This is the body of a lathe steady rest. It carries three radial slides around a bar and stands on the bed.

Datum: spindle axis and the front plane, where the M8 lock washers bear.

- Slides at 0°, 120° and 240° from upright, 15.9 mm wide, occupying 16 to 25 mm behind the front plane, their long front edges bevelled 1 mm; side play 0.1 mm.
- An 8 mm stud through each slide at radius 47 mm, pulling 6.3 kN.
- 500 N outward on any slide; deflection well under 0.1 mm.
- Bars to 50 mm; a 30 mm bar enters from the upper left.
- Flat way 105 mm below the axis. 90° V-way, 13 mm wide in that plane, centred 24.5 mm right. Gap between ways 36 mm, centred.
- M10 clamp bolt below the axis, 12.5 mm in front, 7.5 kN; 22 mm washer seated at most 22.5 mm above the way; open spanner.
- Workshop oil and chips; 2,000 a year.

Stiffness, a complex outline and 2,000 a year point to sand-cast grey iron. An open C lets the bar in through a mouth of about 38 mm.

The ring is 24.5 mm wide radially and 20 mm thick. Channels 4 mm deep guide the slides and leave the 16 mm that the studs need. Where a channel crosses the arm's root, 500 N gives about 23 MPa before local peaks. The channel corners are rounded 1 mm because they lie in that section.

The cast walls taper at least 1.5° from a parting at the back, so the casting draws without cores. The foot projects 29 mm in front to carry the bolt, and a window behind it gives the spanner room. The washer's seat is cut 0.8 mm into the foot, which removes the slope left by the draft and sets it 22.2 mm above the way.

The sole bears only on the V's flanks and a pad on the flat way; the rest is 0.5 mm higher. A relief 3 mm wide with 1 mm corners replaces a sharp root at the top of the groove.

CAD program (FreeCAD, mm):

```python
"""Frame."""

import FreeCAD as App
import Part
from FreeCAD import Vector
from math import cos, radians, sin, sqrt, tan

CENTRE_HEIGHT = 105
RING_R, BORE_R = 59.5, 35
RING_T = 20
HORN = 17  # each end of the C, from its finger's axis
MOUTH_WAY, MOUTH_HALF = 150, 60  # the C opens between two fingers, and its ends run along them
NECK_W, FLANK_ANGLE, NECK_BLEND = 67, 48, 10
FOOT_H, FOOT_OUT = 23, 29
WINDOW = ((-3, 44, 24), (6, 40, 23.5), (23, 36, 22))  # y, width, height: it flares toward the nut
WINDOW_R = 7
DRAFT, EDGE_R, CORNER_R, ROOT_R = 1.5, 1.5, 2.5, 2
CAST_STOCK = 2.5  # milled off back and sole
FINGER_ANGLES = (0, 120, 240)  # clockwise from upright
STUD_CIRCLE_R, BOLT_Y = 47, -12.5
CHANNEL_L, CHANNEL_W, CHANNEL_DEPTH, CHANNEL_R = 30, 16, 4, 1  # finger guides in the back, shallow and rounded as one crosses the root of the C's arm
VEE_X, VEE_W = 24.5, 13  # for the bed's 90 degree V-way, which has no standard: check it on the lathe
RELIEF_W, RELIEF_DEPTH, RELIEF_R = 3, 6.5, 1
BED_GAP = 2 * VEE_X - VEE_W  # between the ways, at the most
SOLE_STEP = 0.5  # the sole clears the bed, which bears only the V's flanks and a pad on the flat way
STUD_HOLE, BOLT_HOLE = 8.2, 11
BOLT_SEAT_W, BOLT_SEAT_DEPTH = 22, 0.8  # the foot's draft is milled level under the washer, through the window
SLOPE = tan(radians(DRAFT))
FOOT_TOP = FOOT_H - CENTRE_HEIGHT
BOLT_SEAT_Z = FOOT_TOP - BOLT_SEAT_DEPTH
CHANNEL_FLOOR = RING_T - CHANNEL_DEPTH
BACK = RING_T + CAST_STOCK


def polar(radius, angle):
    return Vector(radius * cos(radians(angle)), 0, radius * sin(radians(angle)))


def line(start, end):
    return Part.LineSegment(start, end).toShape()


def arc(centre, start, end):
    """The shorter arc from start to end."""
    middle = (start - centre + end - centre).normalize() * (start - centre).Length
    return Part.Arc(start, centre + middle, end).toShape()


def rounded_rectangle(centre, width, height, radius):
    x, z = width / 2 - radius, height / 2 - radius
    corners = [Vector(x, 0, z), Vector(-x, 0, z), Vector(-x, 0, -z), Vector(x, 0, -z)]
    edges = []
    for i, corner in enumerate(corners):
        end = polar(radius, 90 * (i + 1))
        edges.append(arc(corner, corner + polar(radius, 90 * i), corner + end))
        edges.append(line(corner + end, corners[(i + 1) % 4] + end))
    wire = Part.Wire(edges)
    wire.translate(centre)
    return wire


def outline(y):
    """The casting's outline at y, with its draft."""
    radius, neck, horn = (size + y * SLOPE for size in (RING_R, NECK_W / 2, HORN))
    bore = BORE_R - y * SLOPE
    corner = CORNER_R - (BACK - y) * SLOPE
    blend = NECK_BLEND + (BACK - y) * SLOPE
    sole = -CENTRE_HEIGHT - CAST_STOCK - (y + FOOT_OUT) * SLOPE
    flank = radians(FLANK_ANGLE)
    axis = Vector(0, 0, 0)

    # neck: sole, both ends of the blend, and where the flank meets the ring
    outward = polar(1, FLANK_ANGLE - 90)
    blend_x = neck + blend
    blend_centre = Vector(blend_x, 0, (blend_x * sin(flank) - radius - blend) / cos(flank))
    right = [Vector(neck, 0, sole), Vector(neck, 0, blend_centre.z), blend_centre - outward * blend, outward * radius]
    left = [Vector(-p.x, 0, p.z) for p in right]

    # ends of the C: corner centres, then the points from the rim to the bore
    ends = []
    for side in (-1, 1):
        along = polar(1, MOUTH_WAY + side * MOUTH_HALF)
        aside = polar(1, MOUTH_WAY + side * (MOUTH_HALF - 90))
        inset = horn - corner
        rim_centre = along * sqrt((radius - corner) ** 2 - inset ** 2) + aside * inset
        bore_centre = along * sqrt((bore + corner) ** 2 - inset ** 2) + aside * inset
        ends.append((rim_centre, bore_centre, [
            rim_centre * (radius / (radius - corner)),
            rim_centre + aside * corner,
            bore_centre + aside * corner,
            bore_centre * (bore / (bore + corner)),
        ]))
    (top_rim, top_bore, top), (low_rim, low_bore, low) = ends

    wire = Part.Wire([
        line(right[0], right[1]),
        arc(blend_centre, right[1], right[2]),
        line(right[2], right[3]),
        arc(axis, right[3], top[0]),
        arc(top_rim, top[0], top[1]),
        line(top[1], top[2]),
        arc(top_bore, top[2], top[3]),
        Part.Arc(top[3], polar(-bore, MOUTH_WAY), low[3]).toShape(),
        arc(low_bore, low[3], low[2]),
        line(low[2], low[1]),
        arc(low_rim, low[1], low[0]),
        arc(axis, low[0], left[3]),
        line(left[3], left[2]),
        arc(Vector(-blend_centre.x, 0, blend_centre.z), left[2], left[1]),
        line(left[1], left[0]),
        line(left[0], right[0]),
    ])
    wire.translate(Vector(0, y, 0))
    return wire


def frame_casting():
    """The frame as it leaves the sand, parted at its back."""
    casting = Part.makeLoft([outline(BACK), outline(-FOOT_OUT)], True, True)

    # only the foot stands out in front
    x = -2 * RING_R
    step = Part.Face(Part.makePolygon([
        Vector(x, -FOOT_OUT, FOOT_TOP - FOOT_OUT * SLOPE),
        Vector(x, 0, FOOT_TOP),
        Vector(x, 0, 2 * RING_R),
        Vector(x, -FOOT_OUT, 2 * RING_R),
        Vector(x, -FOOT_OUT, FOOT_TOP - FOOT_OUT * SLOPE),
    ])).extrude(Vector(4 * RING_R, 0, 0))
    root = [e for e in step.Edges if abs(e.CenterOfMass.y) < 0.01 and abs(e.CenterOfMass.z - FOOT_TOP) < 0.01]
    casting = casting.cut(step.makeFillet(ROOT_R, root))

    # front edges of foot and ring, but for the lowest of each
    front = []
    for y in (-FOOT_OUT, 0):
        edges = [e for e in casting.Edges if abs(e.CenterOfMass.y - y) < 0.01]
        front += sorted(edges, key=lambda e: e.CenterOfMass.z)[1:]
    casting = casting.makeFillet(EDGE_R, front)

    window = Part.makeLoft([
        rounded_rectangle(Vector(0, y, FOOT_TOP + y * SLOPE + height / 2), width, height, WINDOW_R)
        for y, width, height in WINDOW
    ], True)
    return casting.cut(window)


# back and sole milled
frame = frame_casting().common(Part.makeBox(
    4 * RING_R, 2 * RING_R + RING_T, CENTRE_HEIGHT + 2 * RING_R,
    Vector(-2 * RING_R, -2 * RING_R, -CENTRE_HEIGHT)))

# finger channels and stud holes
channel = Part.makeBox(CHANNEL_W, CHANNEL_DEPTH, CHANNEL_L,
                       Vector(-CHANNEL_W / 2, CHANNEL_FLOOR, STUD_CIRCLE_R - CHANNEL_L / 2))
channel = channel.makeFillet(CHANNEL_R, [
    e for e in channel.Edges
    if abs(e.CenterOfMass.y - CHANNEL_FLOOR) < 0.01 and abs(e.CenterOfMass.z - STUD_CIRCLE_R) < 0.01])
stud_hole = Part.makeCylinder(STUD_HOLE / 2, 2 * RING_T, Vector(0, -RING_T / 2, STUD_CIRCLE_R), Vector(0, 1, 0))
for angle in FINGER_ANGLES:
    for tool in (channel, stud_hole):
        frame = frame.cut(tool.rotated(Vector(0, 0, 0), Vector(0, 1, 0), angle))

# sole and bolt seat, cut from front to back
through = Vector(0, 2 * FOOT_OUT, 0)
vee_centre = Vector(VEE_X, -FOOT_OUT, -CENTRE_HEIGHT)
vee = Part.Face(Part.makePolygon([vee_centre + polar(VEE_W / 2, angle) for angle in (0, 90, 180, 270, 0)])).extrude(through)
relief = Part.Face(rounded_rectangle(vee_centre, RELIEF_W, 2 * RELIEF_DEPTH, RELIEF_R)).extrude(through)
sole_step = Part.makeBox(NECK_W, 2 * FOOT_OUT, 2 * SOLE_STEP,
                         Vector(-BED_GAP / 2, -FOOT_OUT, -CENTRE_HEIGHT - SOLE_STEP))

seat_x, seat_top = BOLT_SEAT_W / 2, BOLT_SEAT_Z + 2 * WINDOW_R
seat_middle = BOLT_SEAT_Z + WINDOW_R
low_left, low_right = Vector(-seat_x, -FOOT_OUT, BOLT_SEAT_Z), Vector(seat_x, -FOOT_OUT, BOLT_SEAT_Z)
top_left, top_right = Vector(-seat_x, -FOOT_OUT, seat_top), Vector(seat_x, -FOOT_OUT, seat_top)
bolt_seat = Part.Face(Part.Wire([
    line(low_left, low_right),
    Part.Arc(low_right, Vector(seat_x + WINDOW_R, -FOOT_OUT, seat_middle), top_right).toShape(),
    line(top_right, top_left),
    Part.Arc(top_left, Vector(-seat_x - WINDOW_R, -FOOT_OUT, seat_middle), low_left).toShape(),
])).extrude(through)

for tool in (vee, relief, sole_step, bolt_seat):
    frame = frame.cut(tool)
frame = frame.cut(Part.makeCylinder(BOLT_HOLE / 2, 2 * FOOT_H, Vector(0, BOLT_Y, -CENTRE_HEIGHT - FOOT_H / 2)))

result = frame.removeSplitter()
Part.show(result)
```
